This piece carries melt from an injection barrel into the mould.

Heights are above the tip:
- The sprue bush takes a tip of 10 mm radius with a 3 mm hole.
- The mould's top face is at 20 mm. A ring on it, bore 28 mm, stands up to 30 mm; above that there is 60 mm of room.
- The barrel's end has an M20 x 1.5 socket with its mouth at 48 mm and a flat floor at 64 mm. Its melt bore is 8 mm.
- A bought coil heater, bore 22 mm, outside 27 mm and 15 mm long, must grip the piece and stay above the mould's top face.
- A thermocouple with an M6 thread needs a seat.
- Melt at 1,830 bar and up to 300 °C; pressed on with 21 kN.
- It is unscrewed for cleaning. 300 a year, plus spares.

H13 keeps its hardness at 300 °C, so the piece is turned from H13 hexagon bar and hardened. The bar's 30 mm flats remain as the spanner hexagon.

From the tip up, a 20 mm body reaches into the mould. A ground 22 mm seat holds the heater from 21 to 36 mm, just above the mould's face. The hexagon follows, with the M6 probe hole in one flat at 42 mm, and then the thread.

The piece seals on its lapped top face at 64 mm. The hexagon stops 0.5 mm short of the socket's mouth, so it can't take the load off that seal.

The bore is 8 mm and narrows to 3 mm only for the last 8 mm.

The thinnest wall is the thread relief, 17.75 mm outside. Hoop stress there is about 276 MPa at 1,830 bar. Its corners have a 1 mm radius against cracks in hardening.

The corner where the 22 mm seat meets the hexagon has a 1 mm radius too, because a sharp one can crack in hardening. The hexagon starts at 37 mm, so the radius begins at 36 mm, where the heater ends.

The model, in FreeCAD:

```python
"""Nozzle."""

import math
import FreeCAD as App
import Part
from FreeCAD import Vector

ORIGIN = Vector(0, 0, 0)
UP = Vector(0, 0, 1)
FRONT = Vector(0, -1, 0)
HARD_R = 1  # in both corners of the thread relief and under the hexagon, against cracks in hardening


def sin(angle):
    return math.sin(math.radians(angle))


def cos(angle):
    return math.cos(math.radians(angle))


def circle(d, count, start=0):
    return [Vector(d / 2 * cos(start + 360 * k / count), d / 2 * sin(start + 360 * k / count), 0) for k in range(count)]


def turn(*profile):
    """Revolves corners (diameter, z)."""
    points = [Vector(d / 2, 0, z) for d, z in profile]
    return Part.Face(Part.makePolygon(points + points[:1])).revolve(ORIGIN, UP, 360)


def prism(outline, low, high):
    face = Part.Face(Part.makePolygon(outline + outline[:1]))
    return face.translated(UP * low).extrude(UP * (high - low))


def blend(piece, heights, reach, r):
    """Rounds the root of what stands round the axis at those heights."""
    edges = [e for e in piece.Edges
             if e.BoundBox.XMax < reach and any(abs(e.CenterOfMass.z - z) < 0.01 and e.BoundBox.ZLength < 0.01 for z in heights)]
    return piece.makeFillet(r, edges)


def stud_end(d, pitch, tip, end, shoulder):
    """A threaded end with its relief, from the tip to the shoulder."""
    lead = math.copysign(0.75 * pitch, end - tip)
    return [(0, tip), (d - 1.5 * pitch, tip), (d, tip + lead), (d, end), (d - 1.5 * pitch, end), (d - 1.5 * pitch, shoulder)]


MELT_BORE = 8
NOZZLE_HEX = 30
NOZZLE_R = 10
NOZZLE_HOLE = 3
NOZZLE_LAND = 8
NOZZLE_STUD = (20, 1.5, 50.5, 64)
NOZZLE_D, NOZZLE_BAND, NOZZLE_PROBE_AT = 22, (21, 15), Vector(0, NOZZLE_HEX / 2, 42)  # its heater: foot, length; its probe

(d, pitch, end, top), corner, (foot, length) = NOZZLE_STUD, NOZZLE_HEX / cos(30) + 0.2, NOZZLE_BAND
shoulder = foot + length + HARD_R  # the radius under the hexagon begins where the heater ends

nozzle = turn((0, NOZZLE_R), (2 * NOZZLE_R, NOZZLE_R), (2 * NOZZLE_R, foot - 3), (NOZZLE_D, foot - 0.5), (NOZZLE_D, shoulder),
              (NOZZLE_HEX - 1, shoulder), (corner, shoulder + 1.5), (corner, end - 3),
              *stud_end(d, pitch, top, end, end - 3)[::-1])
nozzle = blend(nozzle, (end - 3, end), d / 2 - 1, HARD_R)
nozzle = blend(nozzle, (shoulder,), NOZZLE_D / 2 + 1, HARD_R)
nozzle = nozzle.fuse(Part.makeSphere(NOZZLE_R, Vector(0, 0, NOZZLE_R), UP, -90, 0, 360)).removeSplitter()
nozzle = nozzle.common(prism(circle(NOZZLE_HEX / cos(30), 6), 0, top))
nozzle = nozzle.cut(turn((0, 0), (NOZZLE_HOLE, 0), (NOZZLE_HOLE, NOZZLE_LAND - 0.9), (MELT_BORE, NOZZLE_LAND), (MELT_BORE, top), (0, top)))
nozzle = nozzle.cut(Part.makeCylinder(6 / 2, 6, NOZZLE_PROBE_AT, FRONT))

result = nozzle.removeSplitter()
Part.show(result)
```
